On deck, the front of a 34 kg underwater vehicle rests on two small pieces. Each also shuts a crosswise light boom into the lower edge of a plastic side plate. Heights are from the boom's axis.

1. The boom is 16 mm across. The plate is 10 mm thick and has the upper half of the seat; its edge lies 0.4 mm above the axis.
2. Two steel M4 inserts in that edge, 20 mm ahead of and behind the axis, have heads that reach 0.4 mm below the axis.
3. A 3 mm pin stands vertically through the boom and reaches 16 mm below the axis. It must be held there.
4. The deck lies 20 mm below the axis.
5. A hard set-down puts 220 N on each piece. When the vehicle is lifted, boom and lights pull down with 22 N.
6. Sea water, scraping on steel decks, 80 pieces a year.

This is both a clamp and a foot, so I want a tough material that doesn't corrode or scratch the boom's coating. Acetal plate, milled to the side plate's 10 mm thickness, does that without a mould.

The lower half of a 16 mm bore closes round the boom. Below it the body narrows to a rounded toe, 20 mm under the axis, with 12 mm of material between boom and deck. Only the lowest 3.5 mm may wear: then the pin's hole opens, and the cap must be replaced before that.

Plastic creeps under a tight screw. The two ears, 10 mm deep, therefore have 6.1 mm holes for steel sleeves, which stand directly on the inserts' heads. The screws tighten steel on steel, and the cap is only held in place.

The pin's hole is 3 mm across and 8.5 mm deep from the seat. It ends 16.5 mm below the axis, just past the pin's end. It is blind and leaves 3.5 mm below, so the pin can't drop out or touch the deck.

The part in build123d (millimetres):

```python
"""Boom cap. Lies flat about the boom's axis, which is z; y is up. It shuts the pinned boom in; its screws tighten steel sleeves on the side plate's inserts, so no plastic bears their preload."""

from build123d import *

LIMITER = {4: (4.3, 6, 9), 5: (5.3, 7, 10)}
SIDES = (1, -1)
PLATE_T = 10
BOOM_D = 16
SPLIT = 0.4  # half the gap between a side plate and its boom cap; the inserts' heads fill it
BOOM_PIN_D, BOOM_PIN_L = 3, 32  # ISO 8752 spring pins through the lower boom key it to both side plates and caps
BOOM_CAP_EAR, BOOM_CAP_SCREW = 10, 20
BOOM_CAP_SIDE = [(2.5, -20, 3), (13, -SPLIT - BOOM_CAP_EAR, 4), (26, -SPLIT - BOOM_CAP_EAR, 1.5), (26, -SPLIT)]
UP = (0, 0, 1)
HANG = (Align.CENTER, Align.CENTER, Align.MAX)


def frame(origin, z=UP, x=None):
    """A place whose z axis points the given way."""
    x = x or ((0, 1, 0) if abs(z[0]) > 0.99 else (1, 0, 0))
    return Location(Plane(origin, x_dir=x, z_dir=z))


def spots(points, z=0, way=UP):
    """Places at (x, y) points of one level."""
    return [frame((x, y, z), way) for x, y in points]


def both_sides(side):
    """A closed outline from its right-hand half."""
    return [*side, *((-x, *rest) for x, *rest in reversed(side))]


def outline(points, plane=Plane.XY):
    """A sketch through corners (u, v) or (u, v, radius)."""
    with BuildSketch() as sketch:
        Polygon(*(p[:2] for p in points), align=None)
        for u, v, radius in (p for p in points if len(p) == 3):
            fillet(sketch.vertices().sort_by_distance((u, v, 0))[0], radius)
    return plane * sketch.sketch


def bore(places, diameter, depth):
    """Plain holes, down from each place."""
    with Locations(*places):
        Cylinder(diameter / 2, depth, align=HANG, mode=Mode.SUBTRACT)


with BuildPart() as cap:
    extrude(outline(both_sides(BOOM_CAP_SIDE)), amount=PLATE_T, dir=UP)
    bore(spots([(0, 0)], PLATE_T), BOOM_D, PLATE_T)
    edge = frame((0, 0, PLATE_T / 2), (0, 1, 0))
    bore([edge], BOOM_PIN_D, BOOM_PIN_L / 2 + 0.5)
    bore([edge * Pos(s * BOOM_CAP_SCREW, 0, -SPLIT) for s in SIDES], LIMITER[4][1] + 0.1, BOOM_CAP_EAR)

result = cap.part
```
